Between the legs of a humanoid robot the pelvis frame would lie open to the front. This cover closes it. Datum: midway between the hip centres, x forward, y left, z up.

- Frame: a column 66 mm wide with its front face at x −58. Two 2.9 mm thread-forming screws come through it from behind at y 0, z 107 and 144, with 11 mm of thread beyond the face.
- Waist drum above: 87 mm in radius round the z axis; its lower edge is at z 200. Within it the waist's drive, 43 mm in radius, hangs down to z 183, and cables run from there back through a 20 mm hole in the column at y 0, z 181.
- Hips: at y ±90 a can of 57 mm radius stands upright, from 43 mm below to 37 above a roll axis at z 124. It rolls with the leg, 20° inward and 40° outward.
- No gap should show under the drum from the front or below.
- Load: its own weight and a knock by hand. 50 a year.

The rolling cans cut away most of the room. A can's upper corner lies √(57² + 37²) = 68 mm from the roll axis, so I clear an arch of 69.5 mm radius over each. That leaves a web 41 mm wide between the hips, which spreads above to the drum's 87 mm radius and closes it from below, as far back as the column. A can's lower corner lies farther out, √(57² + 43²) = 71.4 mm, but at the full 20° inward it reaches only 68.3 mm sideways and passes the web with 1.2 mm to spare. The front slopes back to a rounded crotch at z 94.

It is a hollow skin of 2.5 mm, open at the top and toward the column, where nobody sees it. The waist's drive hangs into it, 3 mm clear of the skin over the arches. The form widens upward inside and out, so a mould that parts up and down would release it, given draft on the upright walls and two side pins for the screw holes. But 50 a year would not pay for that mould, so I print it in PA12 and paint it.

All of its hold is on one solid block, 38 mm wide and 13 deep, that stands against the column. Two thread-forming screws from behind draw into 2.4 mm holes there, so the front shows none.

CAD program (FreeCAD, mm):

```python
"""Pelvis nose. The black block between the hips. It arches over both cans and closes the waist's drum from below."""

import math
import FreeCAD as App
import Part
from FreeCAD import Vector

LEFT, RIGHT = 1, -1
X, Y = Vector(1, 0, 0), Vector(0, 1, 0)
HIP_Y = 90  # hip centres from the middle
ROLL_Z = 124  # hip roll axes above the hip centres
COLUMN_FRONT = -58
WALL = 2.5

PELVIS_NOSE_SPOTS = [Vector(COLUMN_FRONT - 5, 0, z) for z in (107, 144)]
WAIST_COVER_R, WAIST_SEAM_Z, CAN_SWEEP, CROTCH_Z = 87, 200, 69.5, 94


def side_profile(under):
    """The nose seen from the side, with a rounded lower back corner."""
    y = -100
    radius = 32 - under
    centre = Vector(30, y, CROTCH_Z + 32)
    top_back = Vector(95 - under, y, WAIST_SEAM_Z)
    top_front = Vector(COLUMN_FRONT, y, WAIST_SEAM_Z)
    bottom_front = Vector(COLUMN_FRONT, y, CROTCH_Z + under)

    # The back line leaves the arc at a tangent and ends at top_back
    way = top_back - centre
    first = -math.pi / 2
    last = math.atan2(way.z, way.x) - math.acos(radius / way.Length)
    start, middle, end = (
        centre + Vector(math.cos(a), 0, math.sin(a)) * radius
        for a in (first, (first + last) / 2, last)
    )
    return Part.Face(Part.Wire([
        Part.LineSegment(bottom_front, start).toShape(),
        Part.Arc(start, middle, end).toShape(),
        Part.LineSegment(end, top_back).toShape(),
        Part.LineSegment(top_back, top_front).toShape(),
        Part.LineSegment(top_front, bottom_front).toShape(),
    ]))


def can_clearance(side, radius):
    """The room for a hip can, round over the roll axis and straight below it."""
    x, y = -100, side * HIP_Y
    a, b = Vector(x, y - radius, 0), Vector(x, y - radius, ROLL_Z)
    c, d = Vector(x, y + radius, ROLL_Z), Vector(x, y + radius, 0)
    face = Part.Face(Part.Wire([
        Part.LineSegment(a, b).toShape(),
        Part.Arc(b, Vector(x, y, ROLL_Z + radius), c).toShape(),
        Part.LineSegment(c, d).toShape(),
        Part.LineSegment(d, a).toShape(),
    ]))
    return face.extrude(X * 200)


def block(under):
    """The nose's solid form, with its walls moved in by under."""
    bottom = CROTCH_Z + under
    drum = Part.makeCylinder(WAIST_COVER_R - under, WAIST_SEAM_Z - bottom, Vector(0, 0, bottom))
    shape = drum.common(side_profile(under).extrude(Y * 200))
    for side in (LEFT, RIGHT):
        shape = shape.cut(can_clearance(side, CAN_SWEEP + under))
    return shape.removeSplitter()


nose = block(0).cut(block(WALL))
nose = nose.fuse(Part.makeBox(13, 38, 152 - (CROTCH_Z + 1), Vector(COLUMN_FRONT, -19, CROTCH_Z + 1)))
nose = nose.removeSplitter()
for spot in PELVIS_NOSE_SPOTS:
    nose = nose.cut(Part.makeCylinder(2.4 / 2, 20, spot, X))

result = nose.removeSplitter()
Part.show(result)
```
